When a sweeper's cab door shuts, a sprung latch on the door must catch on the front pillar. Design the fixed catch. One design serves both doors, 300 a year.

- Pillar: a flat rear face 80 mm wide, with two M6 threads 60 mm apart, one above the other on its centreline. That face and line are the datum.
- The latch is 26 mm wide and comes in level, midway between the threads. Its barb holds on a face 20 mm inboard of the line.
- The barb's tip is 33 mm behind the pillar and its root 48 mm. The catch must end between them.
- Someone leaning on the door from inside pushes with 500 N.
- The latch's nose slides over the catch at every closing, in rain and dust.

The latch scrapes the catch at every closing and would soon wear through paint, so I use bare stainless 304. The part is a 4 mm strip, laser-cut and folded once into an angle.

The foot lies on the pillar with two 6.6 mm holes, which leave a little room to set the door. The leg stands 20 mm inboard and 40 mm out from the pillar. That's 7 mm behind the barb's tip and 8 mm short of its root, so the barb holds well and can't bottom.

A push of 500 N near the leg's end bends the fold with about 33 mm of lever. The part is 84 mm wide, so its section modulus is 224 mm³ and the stress 74 MPa. In 2 mm sheet it would be about 300 MPa, and the leg would bend over.

The angle is symmetrical top to bottom, so turning it over fits the other door.

The model, in build123d:

```python
"""Striker."""

import math
from build123d import *

UP = (0, 0, 1)
CLEAR = {3: 3.4, 5: 5.5, 6: 6.6, 8: 9, 10: 11, 12: 13.5, 16: 17.5, 20: 21}  # clearance holes
STRIKER_T = 4
STRIKER_U = 20
STRIKER_BOLTS = [(0, -30), (0, 30)]


def sin(degrees):
    return math.sin(math.radians(degrees))


def tan(degrees):
    return math.tan(math.radians(degrees))


def trace(corners, closed=True):
    """Lines and arcs through corners (point, radius)."""
    stops = []
    for k, (here, radius) in enumerate(corners):
        if not radius or not closed and k in (0, len(corners) - 1):
            stops.append((here, None, here))
            continue
        back, on = (corners[k - 1][0] - here).normalized(), (corners[(k + 1) % len(corners)][0] - here).normalized()
        half = back.get_angle(on) / 2
        stops.append((here + back * radius / tan(half), here + (back + on).normalized() * (radius / sin(half) - radius), here + on * radius / tan(half)))
    edges = []
    for k, (start, middle, end) in enumerate(stops):
        if middle is not None:
            edges.append(Edge.make_three_point_arc(start, middle, end))
        if (closed or k < len(stops) - 1) and (stops[(k + 1) % len(stops)][0] - end).length > 1e-6:
            edges.append(Edge.make_line(end, stops[(k + 1) % len(stops)][0]))
    return Wire(edges)


def outline(corners, plane=Plane.XY, radius=0):
    """A sketch through corners (x, y) or (x, y, radius)."""
    turn = sum(a[0] * b[1] - a[1] * b[0] for a, b in zip(corners, corners[1:] + corners[:1]))
    return plane * Face(trace([(Vector(*c[:2]), c[2] if len(c) > 2 else radius) for c in corners[:: 1 if turn > 0 else -1]]))


def inset(corners, by, closed=True):
    """Corners moved to the left of their run, which is inward on an anticlockwise outline."""
    moved = []
    for k, c in enumerate(corners):
        a, b = Vector(*c[:2]) - Vector(*corners[k - 1][:2]), Vector(*corners[(k + 1) % len(corners)][:2]) - Vector(*c[:2])
        if not closed:
            a, b = (b, b) if k == 0 else (a, a) if k == len(corners) - 1 else (a, b)
        a, b = a.normalized(), b.normalized()
        p = Vector(*c[:2]) + Vector(UP).cross(a + b) * (by / (1 + a.dot(b)))
        moved.append((p.X, p.Y, *(max(r - math.copysign(1, a.cross(b).Z) * by, 0) for r in c[2:])))
    return moved


def folded(path, t, radius, plane=Plane.XY):
    """The section of a folded sheet that lies left of the path; radius, or a corner's own, is the inside one."""
    face = [path[0][:2]]
    for a, b, c in zip(path, path[1:], path[2:]):
        left_turn = (b[0] - a[0]) * (c[1] - b[1]) > (b[1] - a[1]) * (c[0] - b[0])
        face.append((*b[:2], (b[2] if len(b) > 2 else radius) + t * left_turn))
    face.append(path[-1][:2])
    return outline(face + inset(face, t, closed=False)[::-1], plane)


def plate(sketch, t, mode=Mode.ADD):
    extrude(sketch, t / 2, both=True, mode=mode)


def holes(d, spots, plane=Plane.XY, depth=4000):
    with Locations([Location(plane) * Pos(*s) for s in spots]):
        Cylinder(d / 2, depth, mode=Mode.SUBTRACT)


with BuildPart() as p:
    plate(folded([(-12, 0), (STRIKER_U, 0), (STRIKER_U, 40)], STRIKER_T, STRIKER_T, Plane.XZ), 84)
    holes(CLEAR[6], STRIKER_BOLTS)

result = p.part
```
